A ratchet in a clock is kept from running back by a flat spring click. Two of these posts hold the click at the right distance in front of a frame plate, and one of the two also serves as an end stop.

Distances run forward from the plate's front face.
- The plate is 3 mm thick, with reamed 3 mm holes 6.2 mm apart. Nothing may stand out behind it.
- The click is 0.8 mm thick. Its rear face lies at 12.8 mm, and an M2 × 4 screw holds it to each post.
- Up to 5 N acts sideways at the click.
- In a cold room an arm 2 mm thick, between 8.2 and 10.2 mm, comes to rest against one post with 13 N.
- Make 800 a year, all alike.

Both posts are the same simple turned piece in C360 brass, gilt. A 3.02 mm spigot, 3 mm long, presses into the plate and ends flush with its back. The shoulder sets the click's distance, so the 12.8 mm length has to be held closely. So has the spigot's diameter, between 3.015 and 3.025 mm, or it may sit loose in the reamed hole or be too tight to press.

The body is 4.5 mm in diameter. That leaves 1.7 mm between the two posts, and a broad enough face for the click to be clamped flat.

The worst bending is at the plate, where the section drops to the spigot. With both loads on one post it is 13 × 9.2 + 5 × 12.8 = 184 N mm. On 2.7 mm³ that is 68 MPa, low for this brass.

The front end has an M2 thread in a hole 6 mm deep. The screw reaches 3.2 mm into it, so it can't bottom before it clamps.

The part in OpenSCAD (millimetres):

```openscad
// Click post.

$fn = 96;

PRESS = 0.02;
FRAME_T = 3;
REAR_FRAME_Y = 12;
REAR_FRAME_FACE = REAR_FRAME_Y - FRAME_T;
HOLD_CLICK_Y = -3.8;
CLICK_POST_D = 4.5;

module click_post() {
    length = REAR_FRAME_FACE - HOLD_CLICK_Y;
    press_d = 3 + PRESS;
    hole_d = 2;
    hole_depth = 6;

    rotate_extrude()
        polygon([
            [0, -FRAME_T],
            [press_d / 2, -FRAME_T],
            [press_d / 2, 0],
            [CLICK_POST_D / 2, 0],
            [CLICK_POST_D / 2, length],
            [hole_d / 2, length],
            [hole_d / 2, length - hole_depth],
            [0, length - hole_depth - 0.3 * hole_d],  // the drill's point
        ]);
}

click_post();
```
